- Rollers leaving a guide block's raceway make a half turn into a return bore. This piece is the inside of that bend.
- Datum: the block's flat steel end face, which closes off the piece's foot.
- Rollers: 5 × 8.8 mm, on a mean radius of 9.75 mm about an axis 0.7 mm behind the face. Their passage is 5.3 mm high and 9.05 mm wide at the top of its outside, 11.7 mm above the face; its sides have 0.5° of draft and stand 9.25 mm apart at the face.
- The outside of the bend is a plastic arch over the piece. In its foot are two notches, in line across the middle of the passage: 2.94 mm wide, 2.5 mm deep and 11.4 mm over both.
- The piece must stay in the arch by itself while the assembly is handled with the rollers in.
- Forces are only those of rollers pushing each other along, in grease.
- Needed: 80,000 a year.

The bend fixes the running surface: 9.75 less half the passage, so a radius of 7.1 mm, which rises 6.4 mm above the end face. It is drawn as two arcs of 6.9 mm with a flat of 0.4 mm between them, which keeps within 0.1 mm of that radius. The piece is moulded in acetal, which runs quietly under steel rollers.

It fills the width of the passage but for 0.05 mm a side: with the same draft, it is 9.05 mm wide at its top and 9.16 mm at its foot. Two lugs, 3 mm wide and 2.5 mm high, reach out to 11.4 mm and press into the 2.94 mm notches. The 0.06 mm of interference holds it while the assembly is handled; afterwards the block's face keeps it in.

A solid lump would sink as it cools and spoil the running surface. A hollow of 7.5 × 4.4 mm, 3.4 mm deep, is cored from the foot. It leaves about 3 mm over the top, 2.4 mm at the sides and 1.6 mm at its upper ends. Foot, lugs and hollow all draw in one direction, so the mould needs no slides.

The model, in OpenSCAD:

```openscad
// Inner guide.

$fn = 192;

DRAFT = 0.5;
ROLLER_D = 5;
ROLLER_L = 8.8;
END_PLAY = 0.25;
PLAY = 0.3;
// the turn's radius, and its centre beyond the body's end
TURN_R = 9.75;
SHALLOW = -0.7;
TURN_FLAT = 0.2;
PASSAGE_W = ROLLER_L + END_PLAY;
PASSAGE_H = ROLLER_D + PLAY;
LUG_W = 3;
LUG_SPAN = 11.4;
LUG_H = 2.5;
HOLLOW_L = 7.5;
HOLLOW_W = 4.4;
HOLLOW_H = 3.4;

eps = 0.01;

// What lies within a turn's centre line, grown by so much, and so wide at its apex; the turn spans x.
module turn(centre, grow, width) {
    radius = TURN_R + grow;
    top = centre + radius;
    round_r = radius - TURN_FLAT;
    // the rounding touches the top and the drafted ends
    round_x = radius - radius * tan(DRAFT) - round_r * tan(45 - DRAFT / 2);
    foot = width / 2 + top * tan(DRAFT);
    head = width / 2 - eps * tan(DRAFT);

    intersection() {
        rotate([90, 0, 0])
            linear_extrude(height = 2 * width, center = true)
                hull()
                    for (x = [-round_x, round_x])
                        translate([x, top - round_r]) circle(r = round_r);
        // drafted sides, from the foot up
        rotate([90, 0, 90])
            linear_extrude(height = 4 * radius, center = true)
                polygon([[-foot, 0], [foot, 0], [head, top + eps], [-head, top + eps]]);
    }
}

module hollow() {
    end_r = HOLLOW_W / 2;
    hull()
        for (x = [-1, 1])
            translate([x * (HOLLOW_L - HOLLOW_W) / 2, 0, -eps])
                cylinder(h = HOLLOW_H + eps,
                         r1 = end_r + eps * tan(DRAFT),
                         r2 = end_r - HOLLOW_H * tan(DRAFT));
}

difference() {
    union() {
        turn(SHALLOW, -PASSAGE_H / 2, PASSAGE_W);
        translate([-LUG_W / 2, -LUG_SPAN / 2, 0])
            cube([LUG_W, LUG_SPAN, LUG_H]);
    }
    hollow();
}
```
